The beam of a desktop router spans 286 mm between two end plates and guides a carriage along its whole length. Take the lead screw's axis as datum, x forward and y up.

The carriage plate's face is at x −10, behind the beam. From it stand four rollers with axes at y ±14.5: 16 wide about x 0, 21 across, with a groove of radius 5.55 and a root of 17. Their screw heads reach x 14.2. In front, a spindle leaves room up to x 28.

Each end plate has two M6 screws at (0, ±28.5), with hollow dowels 8 across that enter the beam by 5. A 7 mm conduit lies along the top at x 3.3, under sprung wire clips.

The cut is 30 N in any direction, 154 below the axis. Chips fall everywhere. We need 400 a year, and another 400 pieces of the same section, 160 long, for the upright slide.

The section is constant and 178 m a year are needed, which pays for a die: 6063, extruded, faced and anodised. Separate guide bars would each need seats and screws.

The rollers touch at 14.5 + 8.5 = 23 from the axis, so round tracks of 11 mm are centred at ±28.5, exactly at the end screws. Their 5 mm cores are tapped M6, 20 deep, and reamed to 8 for the dowels, which leaves 1.5 of wall, but only 1.3 above the upper bore, where the cable groove's floor at y 33.8 cuts 0.2 off the track.

The channel is open toward the carriage and stops at x −9, 1 mm short of its plate. The back is 3 thick with its inner face at x 21, well clear of the screw heads. The flanges are 5 thick in front of the tracks, 2.8 under the cable groove.

An undercut groove on top, 8.8 wide at the mouth and 10.6 at the floor, holds the clips without drilling.

The price of the open side is twist under a forward cut; the end plates restrain it only partly.

CAD program (OpenSCAD, mm):

```openscad
// Cross beam.

$fn = 96;

PORT = 28.5;  // lead screw to each track and its M6 port
TRACK_R = 5.5;
PORT_D = 5;
PORT_THREAD = 20;
DOWEL = [6.3, 8, 8];  // a hollow dowel round each frame screw sets the plate to the tracks: bore, outside, length
DOWEL_PROUD = 3;
LEAD_IN = 0.4;
WALL = 3;
SPAN = 286;  // between the uprights
BEAM_HALF = 36;
BEAM_BACK = 24;
BEAM_OPEN = -9;
BEAM_R = 16;
GROOVE_AT = 3.3;
GROOVE_W = 8.8;
GROOVE_FLOOR_W = 10.6;
GROOVE_DEPTH = 2.2;
GROOVE_R = 0.4;
BEAD_W = 2;  // along each edge of the groove, clear of the clips' feet
BEAD_H = 0.8;
BEAD_SPAN = 12.2;
BEAD_R = 0.5;
PORTS = [[0, PORT], [0, -PORT]];
DOWEL_SEAT = DOWEL[2] - DOWEL_PROUD;
eps = 0.01;


// Flat-bottomed hole down from z = 0, with a 45 degree lead-in.
module hole(d, depth, lead_in = 0) {
    rotate_extrude()
        polygon([[0, -depth], [d / 2, -depth], [d / 2, -lead_in],
                 [d / 2 + lead_in + eps, eps], [0, eps]]);
}


function unit(v) = v / norm(v);

// Points of the arc that rounds corner c between its neighbours p and n.
function arc(p, c, n, r) =
    let (u = unit(p - c),
         v = unit(n - c),
         half = acos(u * v) / 2,
         centre = c + unit(u + v) * r / sin(half),
         from = c + u * r / tan(half) - centre,
         start = atan2(from[1], from[0]),
         sweep = (cross(-u, v) > 0 ? 1 : -1) * (180 - 2 * half),
         steps = ceil($fn * abs(sweep) / 360))
    [for (i = [0 : steps])
        let (a = start + sweep * i / steps)
        centre + r * [cos(a), sin(a)]];

function xy(c) = [c[0], c[1]];

// A face from corners [x, y] or [x, y, radius].
module rounded(corners) {
    count = len(corners);
    polygon([for (i = [0 : count - 1])
        let (c = corners[i],
             p = corners[(i + count - 1) % count],
             n = corners[(i + 1) % count])
        each len(c) == 3 ? arc(xy(p), xy(c), xy(n), c[2]) : [c]]);
}


// The cable groove, with its mouth rounded out to the beam's face.
module groove_section() {
    floor_y = BEAM_HALF - GROOVE_DEPTH;
    left = GROOVE_AT - BEAD_SPAN / 2;
    right = GROOVE_AT + BEAD_SPAN / 2;
    rounded([
        [GROOVE_AT - GROOVE_FLOOR_W / 2, floor_y, GROOVE_R],
        [GROOVE_AT + GROOVE_FLOOR_W / 2, floor_y, GROOVE_R],
        [GROOVE_AT + GROOVE_W / 2, BEAM_HALF, GROOVE_R],
        [right, BEAM_HALF],
        [right, BEAM_HALF + 1],
        [left, BEAM_HALF + 1],
        [left, BEAM_HALF],
        [GROOVE_AT - GROOVE_W / 2, BEAM_HALF, GROOVE_R]
    ]);
}


// Beam and column, about the lead screw: open toward -X, the cable groove at +Y.
module channel_section() {
    lip = BEAM_HALF - 2;
    shelf = BEAM_HALF - 5;
    back = BEAM_BACK - WALL;
    side = [[BEAM_OPEN, lip, 0.6], [-3.5, lip, 0.8], [-3.5, PORT], [3.5, PORT], [3.5, shelf], [back, shelf, 10],
            [back, 9, 0.8], [back - 3, 9, 0.8], [back - 3, 6.5, 0.8], [back, 6.5, 0.8]];
    other_side = [for (i = [len(side) - 1 : -1 : 0])
        let (c = side[i])
        len(c) == 3 ? [c[0], -c[1], c[2]] : [c[0], -c[1]]];

    difference() {
        union() {
            rounded(concat(
                [[BEAM_OPEN, -BEAM_HALF, 0.6], [BEAM_BACK, -BEAM_HALF, BEAM_R],
                 [BEAM_BACK, BEAM_HALF, BEAM_R - 0.5], [BEAM_OPEN, BEAM_HALF, 0.6]],
                side, other_side));
            for (p = PORTS) translate(p) circle(TRACK_R);
        }
        for (p = PORTS) translate(p) circle(d = PORT_D);
        groove_section();
    }
    for (s = [-1, 1])
        translate([GROOVE_AT + s * BEAD_SPAN / 2, BEAM_HALF])
            offset(r = BEAD_R)
                square([BEAD_W - 2 * BEAD_R, 2 * BEAD_H - 2 * BEAD_R], center = true);
}


module tapped_port() {
    hole(6, PORT_THREAD);
    hole(DOWEL[1], DOWEL_SEAT + 0.5, LEAD_IN);
}


difference() {
    linear_extrude(SPAN) channel_section();
    for (p = PORTS) {
        translate([p[0], p[1], 0]) rotate([180, 0, 0]) tapped_port();
        translate([p[0], p[1], SPAN]) tapped_port();
    }
}
```
